- Purpose: close the underside of a robot's cast base, where loose cables lie.
- Datum: the base's centre at floor level, X to the front.
- Seat: a rim 12 mm above the floor, facing down. Its round part has an opening of radius 348 and an outside radius of 362. At the rear a box adds an opening to X -385, Y ±166; its outside is at X -425, Y ±218.
- M6 threads in the rim: nine at radius 354, every 30° from -120° to 120° about the front, and two at (-405, ±150).
- Feet of radius 47 reach the floor at (±310, ±310).
- Nothing may touch the floor, screw heads (6 mm high) included.
- Joint bedded in liquid sealant; dust and water jets around.
- Fitted from below by one person.
- 400 bases a year.

Only 12 mm separate rim and floor, and a screw head takes 6 of them. A flat sheet of 2 mm leaves 4 mm free, so there is no room or need for a formed pan. Laser-cut S235 with powder coat does it, at about 7 kg, which one person can hold up.

The outline follows the rim: radius 361 round the drum, 1 mm inside its edge and 13 mm over the opening. At the rear a tail runs to X -417 and Y ±185, which covers the box's opening by 19 mm at the sides. Hollow R30 corners join tail and disc.

Holes are 7 mm for M6, which allows for the cast base's drilling. Round the drum the screws are 183 mm apart. Across the rear edge they are 300 mm apart, so there the joint relies most on the sealant.

The part in OpenSCAD (millimetres):

```openscad
// Bottom cover. The origin is on the base's centre line, 10 mm above the floor:
// the underside is on z = 0, and the face toward the rim on z = 2.

$fn = 96;
eps = 0.01;
arc_step = 1;  // degrees, along the outline's arcs

base_r = 362;
thickness = 2;
screw_d = 7;
floor_screws = [
    for (a = [-120:30:120]) 354 * [cos(a), sin(a)],
    [-405, 150],
    [-405, -150]
];

// circles (u, v, r); a negative r is a hollow
shape = [
    [0, 0, base_r - 1],
    [-330, 215, -30],
    [-407, 175, 10],
    [-407, -175, 10],
    [-330, -215, -30]
];

function positive(a) = (a % 360 + 360) % 360;

// The angle at which the straight between two circles touches them.
function tangent(p, q) =
    atan2(q[1] - p[1], q[0] - p[0])
    - acos((p[2] - q[2]) / norm([q[0] - p[0], q[1] - p[1]]));

function arc(c, a, sweep) =
    let (n = ceil(abs(sweep) / arc_step))
    [for (i = [0:n]) let (t = a + sweep * i / n)
        [c[0] + c[2] * cos(t), c[1] + c[2] * sin(t)]];

// An outline that runs anticlockwise round circles, with straights between them.
module outline(circles) {
    n = len(circles);
    polygon([
        for (k = [0:n - 1])
            let (
                c = circles[k],
                a = tangent(circles[(k + n - 1) % n], c),
                b = tangent(c, circles[(k + 1) % n]),
                sweep = c[2] > 0 ? positive(b - a) : -positive(a - b)
            )
            each arc(c, a, sweep)
    ]);
}

difference() {
    linear_extrude(thickness)
        outline(shape);
    for (p = floor_screws)
        translate([p[0], p[1], -eps])
            cylinder(d = screw_d, h = thickness + 2 * eps);
}
```
